- Job: the bending link of a robot wrist. It joins the bend reducer to the tool reducer and encloses a pair of mitre gears.
- Datum: where the bend and tool axes cross.
- Side A: reducer flange Ø56 seats 12.5 mm off centre; pilot Ø43, ten M2.5 on Ø50; lip seal Ø57 outside it.
- Side B: a Ø20 bearing sleeve reaches in to 9 mm off centre. It must lock, yet come out.
- Front: tool reducer flange Ø50 seats 49 mm ahead; pilot Ø40, six M2.5 on Ø45. Behind it, on the tool axis, bearings Ø19 (33 to 39 mm) and Ø16 (15 to 19 mm).
- Gears: Ø15, meeting at the datum, greased after assembly.
- Room: a fork 46 mm wide, its back wall 56 mm behind.
- Load: 210 N, 80 mm ahead; 30 N m peak from the bend drive.
- Wet hall, IP67. 400 a year.

Two bores cross in a small body, so I cast a barrel with a nose in A356 and machine every seat. The casting is solid, and all its bores are machined.

The barrel is 45 mm wide, 0.5 mm clear of each fork cheek. At about Ø65 it keeps 4 mm of wall round the Ø57 seat. The nose is Ø51, with flats 45 mm apart so that it too passes between the cheeks. That leaves 5.5 mm above and below the Ø40 pilot, but only 2.5 mm at the flats. The six M2.5 threads stand clear of the thinnest places, with 1.75 mm of metal outside them.

The seats on the bend axis are finished in one setting, since reducer and sleeve must run true to each other. On the tool axis the bores step down from the front, Ø40, Ø19 and Ø16, so the pinion goes in with its bearings.

An M4 set screw from above locks the sleeve. Two more M4 holes serve the gear room: grease goes in by one while air leaves by the other, past the pinion's open bearing.

The part in FreeCAD (millimetres):

```python
"""Wrist housing."""

import math
import FreeCAD as App
import Part
from FreeCAD import Vector

STOCK = 2
DRAFT = 1.2
LEAD_IN = 0.5
SLIP = 0.02  # the play of a bearing's second ring, which is pushed in by hand and floats or is bonded
PITCH = {2.5: 0.45, 4: 0.7}
J5_UNIT = dict(flange_d=56, flange_to=10.5, case_bolts=(50, 10, 2.5), pilot_d=43, length=14)
J6_UNIT = dict(flange_to=20, case_bolts=(45, 6, 2.5), pilot_d=40)
PINION_BEARING = (6, 19, 6)
SLEEVE_BEARING = (20, 27, 4)
GEAR_BEARING = (8, 16, 4)  # 618/8: it floats right behind J6's pinion, which passes through its seat, and the 626 locates the shaft
MARK_D, MARK_DEPTH, MARK_INSET = 3, 1.5, 4  # zero marks: two dimples face each other across each joint when it stands at 0
FORK_HALF = 23
WRIST_R, WRIST_HALF, NOSE_R, NOSE_END = 32.5, FORK_HALF - 0.5, 25.5, 49
J6_FACE = NOSE_END + J6_UNIT["flange_to"]
SLEEVE_FLOOR = 9
PINION_SEAT = 33
SLEEVE_SCREW_Y = 11.5
GEAR_ROOM = 17
NOSE_PLUG = 25  # from the wrist's axis to the second grease plug
CROSS_BEARINGS = (15, 22)
PINION_FRONT = PINION_SEAT + PINION_BEARING[2]
MITRE_BACK = CROSS_BEARINGS[0]

X, Y, UP = Vector(1, 0, 0), Vector(0, 1, 0), Vector(0, 0, 1)


def plane(origin, x_dir, z_dir):
    return App.Placement(origin, App.Rotation(x_dir, z_dir.cross(x_dir), z_dir, "ZXY"))


def shifted(face, x, y, z):
    """The face, moved along its own axes."""
    return face * App.Placement(Vector(x, y, z), App.Rotation())


def level(z, x=0):
    """A level face that looks up; its own x runs along the bending axis, which keeps a hole's seam off the parting line."""
    return plane(Vector(x, 0, z), Y, UP)


def side(y, x_dir=X):
    """A face across the bending axis. It looks outward."""
    return plane(Vector(0, y, 0), x_dir, Vector(0, math.copysign(1, y), 0))


def end(x):
    """A face that looks forward; its own x is the link's z."""
    return plane(Vector(x, 0, 0), UP, X)


def turned(points, axis):
    """A solid of revolution about an axis through the origin."""
    profile = Part.Face(Part.makePolygon(points + [points[0]]))
    return profile.revolve(Vector(0, 0, 0), axis, 360)


def ring(bolts):
    d, count, _ = bolts
    return [(d / 2 * math.cos(a), d / 2 * math.sin(a)) for a in (math.radians(360 * k / count) for k in range(count))]


def holes(kind, face, d, depth, points=((0, 0),)):
    """The cutters for equal holes at these points of a face."""
    r = d / 2
    if kind == "tap":
        core = r - PITCH[d] / 2
        wall = [(r, 0), (r, -depth), (core, -depth), (core, -depth - 2 * PITCH[d])]
    elif kind == "seat":
        wall = [(r + LEAD_IN, 0), (r, -LEAD_IN), (r, -depth)]
    else:
        wall = [(r, 0), (r, depth if kind == "spot" else -depth)]
    tip = wall[-1][1] - (0.3 * d if kind == "mark" else 0)
    cutter = turned([Vector(x, 0, z) for x, z in [(0, 0), *wall, (0, tip)]], UP)
    return [cutter.transformed(shifted(face, x, y, 0).toMatrix()) for x, y in points]


def mark(at):
    """A zero mark at this place of a skin that looks up."""
    return holes("mark", plane(at + UP, Y, UP), MARK_D, MARK_DEPTH + 1)


def unit_seat(unit, hub, pilot, thread):
    """What takes a reducer's case: a pilot bore and a ring of threads. hub is the face that the hub bears on."""
    floor = shifted(hub, 0, 0, -unit["flange_to"])
    bolts = unit["case_bolts"]
    return [holes("seat", floor, unit["pilot_d"], pilot), holes("tap", floor, bolts[2], thread, ring(bolts))]


J5_HUB = side(-FORK_HALF, UP)
J6_HUB = end(J6_FACE)
SLEEVE_SCREW_FACE = plane(Vector(0, SLEEVE_SCREW_Y, WRIST_R + 0.5), X, UP)
GREASE_FACES = [level(WRIST_R - 1.2), level(NOSE_R - 0.5, NOSE_PLUG)]
PINION_MOUTH = PINION_FRONT - 0.2
WRIST_HOLES = [
    holes("seat", side(-WRIST_HALF), J5_UNIT["flange_d"] + 1, J5_UNIT["flange_to"] - (FORK_HALF - WRIST_HALF)),
    *unit_seat(J5_UNIT, J5_HUB, J5_UNIT["length"] - J5_UNIT["flange_to"] + 0.15, 6.4),
    holes("seat", side(WRIST_HALF), SLEEVE_BEARING[0], WRIST_HALF - SLEEVE_FLOOR),
    holes("drill", side(WRIST_HALF), GEAR_ROOM, WRIST_HALF + 10),
    *unit_seat(J6_UNIT, J6_HUB, NOSE_END - PINION_MOUTH, 7.7),
    holes("seat", end(PINION_MOUTH), PINION_BEARING[1] + SLIP, PINION_MOUTH - PINION_SEAT),
    holes("seat", end(PINION_SEAT), GEAR_BEARING[1] + SLIP, PINION_SEAT - MITRE_BACK + 1),
    holes("drill", end(NOSE_END), GEAR_ROOM - 1.5, NOSE_END),
    holes("tap", SLEEVE_SCREW_FACE, 4, WRIST_R - SLEEVE_BEARING[0] / 2 + 2.5),
]
for face in GREASE_FACES:
    WRIST_HOLES += [
        holes("spot", face, 9, 2),
        holes("tap", face, 4, 10),
        holes("drill", face, 3.3, face.Base.z - GEAR_ROOM / 2 + 1.2),
    ]
WRIST_MARKS = [mark(Vector(0, WRIST_HALF - MARK_INSET, WRIST_R)), mark(Vector(PINION_FRONT - 2, 0, NOSE_R + 0.3))]


def wrist_outside():
    # A drafted boss that grows wider toward the wrist's axis
    root_r = NOSE_R + NOSE_END * math.tan(math.radians(1))
    tip = NOSE_END + STOCK
    nose = turned([Vector(STOCK, 0, 0), Vector(STOCK, root_r, 0), Vector(tip, NOSE_R, 0), Vector(tip, 0, 0)], X)

    # The drum, with draft to each side of the parting plane
    mid_r = WRIST_R + 0.5
    rim_r = mid_r - WRIST_R * math.tan(math.radians(DRAFT))
    drum = turned([
        Vector(0, -WRIST_R, 0),
        Vector(rim_r, -WRIST_R, 0),
        Vector(mid_r, 0, 0),
        Vector(rim_r, WRIST_R, 0),
        Vector(0, WRIST_R, 0),
    ], Y)

    room = WRIST_R + 1
    trim = Part.makeBox(room + NOSE_END, 2 * WRIST_HALF, 2 * room, Vector(-room, -WRIST_HALF, -room))
    return drum.fuse(nose).common(trim).removeSplitter()


result = wrist_outside()
for cutters in WRIST_HOLES + WRIST_MARKS:
    result = result.cut(cutters)

Part.show(result)
```
